- Rear undercarriage of a 12 kg drone that lands vertically: this part carries two rubber feet out to the sides and gives way as they touch down.
- Feet: 22 mm across, each with an M4 stud 10 mm long, 160 mm left and right of the centreline.
- Fuselage: two flat seats that face down, 26 mm fore and aft by 16 mm across, 40 mm left and right of the centreline. Each has an M4 thread and a 2 mm rubber pad.
- Load per foot: 250 N upward in a landing at 1 m/s, and about 380 N at 1.5 m/s, which it must survive without a set.
- It may rock on the pads as it bends.
- Outdoors, wet grass and grit, -20 to 45 °C.
- 60 a year.

Two feet on one flat leaf need no pivots. The leaf is 6.35 mm plate, laser-cut along the grain, with its edges brushed smooth because nicks start cracks. It is anodised against wet grass.

The highest stress is at the screw holes. There 250 N × 120 mm = 30 N m meets a section of 21 × 6.35 mm, which gives 213 MPa. At 380 N it is about 320 MPa. That would bend 6061 for good, so the leaf is 7075-T6.

It is 26 mm wide over the seats and tapers toward 11 mm at the feet, as the bending moment falls. Stress is 160 MPa at the pad's edge and still 113 MPa halfway out, so the outer part works as a spring too.

The ends swell to 24 mm discs that back the 22 mm feet, and are drilled and tapped M4. The seat holes are 5 mm for M4 screws, which leaves room to rock. Fillets of 8 mm lead into the discs.

The part in build123d (millimetres):

```python
"""Gear spring. A tapered leaf. With its rubber feet it gives 21 N/mm a side: a landing at 1 m/s takes 12 mm and 250 N, and 210 MPa at the screws."""

from build123d import *

FOOT_D = 22
FOOT_THREAD = 4
GEAR_HALF = 160
GEAR_T = 6.35
GEAR_ROOT = 26
GEAR_WAIST = 11
GEAR_SEAT_Y, GEAR_PAD, GEAR_HOLE = 40, (GEAR_ROOT, 16, 2), 5  # the spring rocks on rubber pads as it bends

seat = GEAR_SEAT_Y + GEAR_PAD[1] / 2
side = [(GEAR_WAIST / 2, -GEAR_HALF), (GEAR_ROOT / 2, -seat), (GEAR_ROOT / 2, seat), (GEAR_WAIST / 2, GEAR_HALF)]
with BuildPart() as spring:
    with BuildSketch() as plan:
        Polygon(*side, *((-x, -y) for x, y in side), align=None)
        with GridLocations(0, 2 * GEAR_HALF, 1, 2):
            Circle(FOOT_D / 2 + 1)
        fillet([v for v in plan.vertices() if seat < abs(v.Y) < GEAR_HALF - 1], 8)
        with GridLocations(0, 2 * GEAR_SEAT_Y, 1, 2):
            Circle(GEAR_HOLE / 2, mode=Mode.SUBTRACT)
        with GridLocations(0, 2 * GEAR_HALF, 1, 2):
            Circle(FOOT_THREAD / 2, mode=Mode.SUBTRACT)
    extrude(amount=GEAR_T)

result = spring.part
```
